Design the lower deck of a quadcopter's body. Datum: midpoint of the rotors, nose toward −y; each point has a twin across x = 0.

On top lie 20 mm arm tubes, under an upper deck. Their M4 bolts: (236.0, −107.5), (202.8, −56.3), (149.0, 42.7), (121.9, 6.8). One pushes down with 500 N.

- M3: pillars (62, 76), (31, −12); controllers (44 and 80, 21 and 65); board (35, 99), (50, 157).
- M5: leg (68, 184).
- Camera mount: M4 (176, −203), (200, −116); 5.5 mm pin (182, −144); 13 mm rubber lips hanging 2 mm down at (209, −138), (209, −162), (182, −187), (182, −101).
- Aerial, 7 mm: (14, −8).

Fingers must reach plugs from below at (44 and 80, 5), (61, 112 and 127), (0, 90). The electronics need air.

Cameras sweep everything ahead of y = −43 out to x = 120, narrowing to −74 at x = 164. Dry outdoor use; 40 a year.

The bolt force asks for a strong sheet and the aircraft for a light one, so I take 1.9 mm 7075-T6, laser-cut and anodised. Every feature is a through cut, and one flat profile does the job.

The outline is a delta 504 mm wide and about 416 mm long. Two prongs run forward beside the cameras to carry their mount. Their inner edges stand at x = 167, outside the sweep, and the middle edge stays back at y = −36.

Arm bolts get close 4.2 mm holes, because they place the arms. The mount's pins get 5.7 mm, and the rubber lips 14 mm so that they hang free. Large windows with rounded corners lie beside or under the plugs. They let fingers in, admit cooling air and save weight.

CAD program (build123d, mm):

```python
"""Lower plate."""

from build123d import *

CENTRE_PLATE = 1.9
CLEAR_M3 = 3.4
CLEAR_M4 = 4.5
CLOSE_M5 = 5.3
SPAN = 474
FRONT_ANGLE, REAR_ANGLE = 57, 53
FRONT_BOLTS, REAR_BOLTS = (437, 498), (540, 585)
BOLT_HOLE = 4.2
TAIL_Y, TAIL_X, SIDE_X, PRONG_X = 200, 80, 252, 167
LOWER_OUTLINE = [(TAIL_X, TAIL_Y, 8), (SIDE_X, -65, 30), (SIDE_X, -148, 10), (PRONG_X, -223, 6), (PRONG_X, -68, 8), (118, -36, 20)]  # the front edge between the prongs lies behind the sweep of the cameras
INLETS = [(0, 65, 48, 50, 8), (0, 130, 60, 44, 8), (0, 178, 80, 20, 8), (78, 122, 40, 52, 8), (120, 74, 30, 34, 12), (62, -3, 50, 26, 12)]  # x, y, width, depth, radius; fingers reach the plugs through them
LEGS = [(68, 184)]
BAY_POSTS = [(62, 76), (31, -12)]
ESC_X = (44, 80)
ESC_Y = 43
ESC_SCREWS = 44
RADIO_X = 14
RADIO_Y = 6
AERIAL_Y = -14
AERIAL_D = 7
BOARD_Y = 128
BOARD_HOLES = [(35, -29), (50, 29)]
DAMPER_LIP_D = 13
DAMPERS = [(209, -138), (209, -162), (182, -187), (182, -101)]
THUMBS = [(176, -203), (200, -116)]
SHOE_PIN = (182, -144)
SHOE_PIN_D = 5.5
UP = (0, 0, 1)


def both(points):
    """Each point and its twin across x = 0."""
    return [(side * p[0], *p[1:]) for p in points for side in (-1, 1)]


def mirrored(half):
    return [*half, *[(-x, y, r) for x, y, r in reversed(half)]]


def rounded(corners):
    """A polygon of corners (x, y, radius)."""
    with BuildSketch() as outline:
        Polygon(*[corner[:2] for corner in corners], align=None)
        for x, y, radius in corners:
            fillet(outline.vertices().sort_by_distance((x, y, 0))[0], radius)
    return outline.sketch


def holes(points, d):
    with Locations(*points):
        Circle(d / 2, mode=Mode.SUBTRACT)


ROTORS = [(-1, -1), (1, 1), (1, -1), (-1, 1)]
ARMS = [Location((sx * SPAN, sy * SPAN, 0), -sy * (90 + sx * (90 - (FRONT_ANGLE if sy < 0 else REAR_ANGLE)))) for sx, sy in ROTORS]
BOLTS = [arm * Pos(along, 0, 0) for arm, (sx, sy) in zip(ARMS, ROTORS) for along in (FRONT_BOLTS if sy < 0 else REAR_BOLTS)]
BOLT_POINTS = [(bolt.position.X, bolt.position.Y) for bolt in BOLTS]
ESC_POINTS = both([(x, ESC_Y + side * ESC_SCREWS / 2) for x in ESC_X for side in (-1, 1)])
BOARD_POINTS = both([(x, BOARD_Y + y) for x, y in BOARD_HOLES])


def windows(openings):
    """Each opening (x, y, width, depth, radius) and its twin across x = 0."""
    for x, y, width, depth, radius in openings:
        with Locations(*(both([(x, y)]) if x else [(x, y)])):
            RectangleRounded(width, depth, radius, mode=Mode.SUBTRACT)


with BuildPart() as plate:
    with BuildSketch():
        add(rounded(mirrored(LOWER_OUTLINE)))
        holes(BOLT_POINTS, BOLT_HOLE)
        holes(both(BAY_POSTS) + ESC_POINTS + BOARD_POINTS, CLEAR_M3)
        holes(both(THUMBS), CLEAR_M4)
        holes(both(LEGS), CLOSE_M5)
        holes(both([SHOE_PIN]), SHOE_PIN_D + 0.2)
        holes(both(DAMPERS), DAMPER_LIP_D + 1)
        holes(both([(RADIO_X, RADIO_Y + AERIAL_Y)]), AERIAL_D + 2)
        windows(INLETS)
    extrude(amount=CENTRE_PLATE, dir=UP)

result = plate.part
```
